Two ball bearings sit in the 32 mm bore of a drone's motor base, and this part closes the lower end of that bore. Measured upward from the base's end face, the lower bearing begins at 4 mm. A wave washer, 31.4 mm outside and 26.5 mm inside, must be held against its outer ring at a height of 1 mm, where it pushes with 80 N. The shaft ends 1 mm above the end face, and a circlip about 21.4 mm across turns with it just below the bearing. Three M3 threads lie on a 39 mm circle. The whole sits within a 46 mm opening in a wet, dusty place. Rotor thrust pulls upward, away from this part. Yearly need: 16,000.

The only steady load is the washer's 80 N, or 27 N a screw, so a thin aluminium die casting is ample. It is tumbled and needs no machining.

A closed disc, 45 mm across and 2 mm thick, keeps dirt from the bearings and leaves 0.5 mm all round in the opening. From it rises a ring 3 mm high. With the bearing 4 mm in, that leaves exactly the 1 mm the washer needs.

The ring is 31.8 mm across at its root, so it centres itself in the bore with 0.1 mm each side. It is hollow, over 27 mm inside, because the circlip and the shaft's end turn there. The shaft keeps 1 mm from the disc. The ring's sides and the three 3.4 mm screw holes are tapered to leave the die.

The part in OpenSCAD (millimetres):

```openscad
// Bearing cover. A wave washer on its spigot holds the bearings' outer rings up against a lip at the top of the base's bore.
// The base's end face lies at z = 25, and z points up into the bore.

$fn = 96;
eps = 0.01;

CLEAR = 3.4;  // M3
MOUNT_BORE = 46;
RETAINER_PCD = 39;
BEARING_D = 32;
BEARING_Z = [29, 57];
WAVE_T = 1;  // fitted height of the wave washer under the bearings
BASE_FROM = 25;

function polar(r, angle) = [r * cos(angle), r * sin(angle)];
function circle_of(pcd, count, start = 0) =
    [for (k = [0 : count - 1]) polar(pcd / 2, start + 360 * k / count)];

RETAINER_SCREWS = circle_of(RETAINER_PCD, 3);

// Round holes, d across at the start; they narrow by the draft toward the end.
module holes(spots, d, start, end, draft = 0) {
    height = end - start;
    for (spot = spots)
        translate([spot[0], spot[1], start - eps])
            cylinder(
                h = height + 2 * eps,
                r1 = d / 2 + eps * tan(draft),
                r2 = d / 2 - (height + eps) * tan(draft)
            );
}

r = MOUNT_BORE / 2 - 0.5;
spigot = BEARING_D / 2 - 0.1;
top = BEARING_Z[0] - WAVE_T;

module cover() {
    difference() {
        rotate_extrude()
            polygon([
                [0, BASE_FROM - 2],
                [r - 0.1, BASE_FROM - 2],
                [r, BASE_FROM],
                [spigot, BASE_FROM],
                [spigot - 0.2, top],
                [spigot - 2, top],
                [spigot - 2.3, BASE_FROM],
                [0, BASE_FROM]
            ]);
        holes(RETAINER_SCREWS, CLEAR, BASE_FROM - 2, BASE_FROM, -3);
    }
}

cover();
```
